A standard hobby servo lies on its side on a robot car's base plate and steers the front wheels. One of these parts holds the ear at each end.

Datum: z from the base's top face, x rearward from the back of the ear, y from the line of the ear's holes, in mm.

- Ear holes: 4.4 diameter, at z 6.1 and 16.1.
- The servo's body runs back 26.7 from the ear. Its side stands 4.55 from the hole line.
- Base plate: 3.4 holes at x 11 and 23, y 0.
- Load on each: 70 N sideways at z 11 when the linkage jams, and 20 N up or down from the servo's stall torque.
- Any give here shows as slack in the steering.
- Dry use; 4,000 a year.

The room beside the servo's body sets the width: 8 mm, centred on the holes, leaves 0.55 mm to the body. In so narrow a strip stiffness counts most, and steel is three times as stiff as aluminium. I use 1.52 mm S235, laser cut, bent once and painted black.

The upright rises 21.1 mm behind the ear. The foot runs back 27 mm beside the servo, over the two base holes. At the bend, 70 N × 11 mm on 1.52 × 8²/6 = 16 mm³ gives 48 MPa.

All holes are 3.4 mm for M3 screws. The lower ear hole's edge is only about 1.4 mm from the bend and would be pulled oval, so the ear holes are drilled after bending.

The model, in CadQuery:

```python
"""Servo bracket. About the outside of its corner."""

import cadquery as cq

THICK, THIN = 1.9, 1.52  # stock gauges
M3_CLEAR = 3.4
BASE_Z = 26
BASE_TOP = BASE_Z + THICK
SERVO_Z = 39
SERVO_W = 20
SERVO_PITCH = (49.5, 10)
SERVO_BRACKET_W, SERVO_FOOT_L, SERVO_FOOT_HOLES = 8, 27, (11, 23)
SERVO_BRACKET_H = SERVO_Z + SERVO_W / 2 - BASE_TOP

# section of the bent sheet
bracket = (
    cq.Workplane("XZ")
    .moveTo(0, SERVO_BRACKET_H)
    .lineTo(0, 2 * THIN)
    .tangentArcPoint((2 * THIN, -2 * THIN))
    .lineTo(SERVO_FOOT_L, 0)
    .lineTo(SERVO_FOOT_L, THIN)
    .lineTo(2 * THIN, THIN)
    .tangentArcPoint((-THIN, THIN))
    .lineTo(THIN, SERVO_BRACKET_H)
    .close()
    .extrude(SERVO_BRACKET_W / 2, both=True)
)

bracket = (
    bracket.copyWorkplane(cq.Workplane("XY", origin=(0, 0, THIN)))
    .pushPoints([(x, 0) for x in SERVO_FOOT_HOLES])
    .hole(M3_CLEAR, THIN)
)

bracket = (
    bracket.copyWorkplane(cq.Workplane("YZ", origin=(0, 0, SERVO_Z - BASE_TOP)))
    .rarray(1, SERVO_PITCH[1], 1, 2)  # standard servo's ear holes
    .circle(M3_CLEAR / 2)
    .cutBlind(THIN)
)

result = bracket
```
